A robot car's top storey needs a plate that carries its head servo, cell box and infrared receiver, 5,000 a year. From the plate's centre, front toward minus x, it rests on M3 posts at (-39.5, ±42) and (18.5, ±56); the cell box, 41.5 x 90 mm with its length across the car, takes M3 screws at (1.5, ±22); the receiver board lies flat with M2 screws at (57.8, ±4.8) and solder legs standing out 1.3 mm below it between x = 44 and 53. The servo hangs through the plate by its ears: its case is 22.8 x 12.2 mm, centred at x = -46, with M2 screws 27.8 mm apart along x and a flat lead, 3.4 x 1.1 mm, leaving its front below the ears. Leads must pass down before and behind the box, a hand presses on it with 50 N, and a knock on the head pushes the servo's rear ear down and front ear up with 21 N.

Laser-cut acrylic sheet, 2.5 mm thick, does this without a tool. A 127 mm disc covers the posts and the receiver.

The servo's window is 23.3 x 12.7 mm, 0.25 mm clear all round. The lead has to go down with the case, so the front end has a notch 4.2 mm wide and 1 mm deep under the ear. The front screw's hole opens into it. Only 2.5 mm of sheet is left ahead of that hole, so its screw must be tightened lightly.

Slots of 11 x 25 and 18 x 25 mm pass the leads before and behind the box. An 11 x 9 mm window takes the receiver's legs.

Between the slots 40 mm of sheet remains, and the hand's load gives about 20 MPa there. Under 21 N the bridge behind the servo, 4.85 mm wide less a 2.2 mm hole, sees up to 24 MPa, and the strip ahead of the front screw 26. Both need a test.

CAD program (CadQuery, mm):

```python
"""Upper deck."""

import cadquery as cq

SIDES = (-1, 1)  # left, right
LEAD_IN = 0.3
DECK_D, SHEET = 127, 2.5
POSTS = [(x, side * y) for x, y in ((-39.5, 42), (18.5, 56)) for side in SIDES]
M3_HOLE = 3.2
M2_HOLE = 2.2
SLOT_R = 1.5
UPPER_SLOTS = ((-24, 11, 25), (30.5, 18, 25))
LEG_WINDOW = (49, 11, 9)  # clears the receiver board's solder joints
PAN_X = -51.3
SERVO_L = 22.8
SERVO_W = 12.2
SERVO_MID = 5.3
SERVO_HOLES = 27.8
SERVO_PLAY = 0.5
SERVO_LEAD_W = 4.2
SERVO_NOTCH = 1  # the deck's window is so much longer where the lead passes, under the front ear
SERVO_SCREWS = [(PAN_X + SERVO_MID + way * SERVO_HOLES / 2, 0) for way in SIDES]
BOX_X = 1.5
BOX_SCREWS = [(BOX_X, side * 22) for side in SIDES]
RECEIVER_X = 51.5
RECEIVER_HOLES = [(6.3, side * 4.8) for side in SIDES]


def shifted(places, x):
    return [(x + a, b) for a, b in places]


RECEIVER_SCREWS = shifted(RECEIVER_HOLES, RECEIVER_X)


def rounded_block(x, length, width, radius):
    return (
        cq.Workplane("XY")
        .box(length, width, SHEET, centered=(True, True, False))
        .edges("|Z")
        .fillet(radius)
        .translate((x, 0, 0))
    )


def servo_window():
    """For a 9 g servo. Its lead, folded onto the front end, goes down a notch, into which the front screw's hole opens"""
    length, middle = SERVO_L + SERVO_PLAY, PAN_X + SERVO_MID
    front = middle - length / 2
    screw_slot = (
        cq.Workplane("XY")
        .center(middle - SERVO_HOLES / 4, 0)
        .rect(SERVO_HOLES / 2, M2_HOLE)
        .extrude(SHEET)
    )
    window = (
        rounded_block(middle, length, SERVO_W + SERVO_PLAY, SERVO_PLAY)
        .union(rounded_block(front, 2 * SERVO_NOTCH, SERVO_LEAD_W, SERVO_PLAY))
        .union(screw_slot)
    )
    corners = [
        window.edges(cq.selectors.NearestToPointSelector((x, side * y, SHEET / 2))).val()
        for x, y in ((front - SERVO_NOTCH, M2_HOLE / 2), (front, SERVO_LEAD_W / 2))
        for side in SIDES
    ]
    return window.newObject(corners).fillet(LEAD_IN)  # no sharp corner meets the lead


deck = (
    cq.Workplane("XY")
    .circle(DECK_D / 2)
    .pushPoints(POSTS + BOX_SCREWS)
    .circle(M3_HOLE / 2)
    .pushPoints(SERVO_SCREWS + RECEIVER_SCREWS)
    .circle(M2_HOLE / 2)
    .extrude(SHEET)
    .cut(servo_window())
)
for x, length, width in (*UPPER_SLOTS, LEG_WINDOW):
    deck = deck.cut(rounded_block(x, length, width, SLOT_R))

result = deck
```
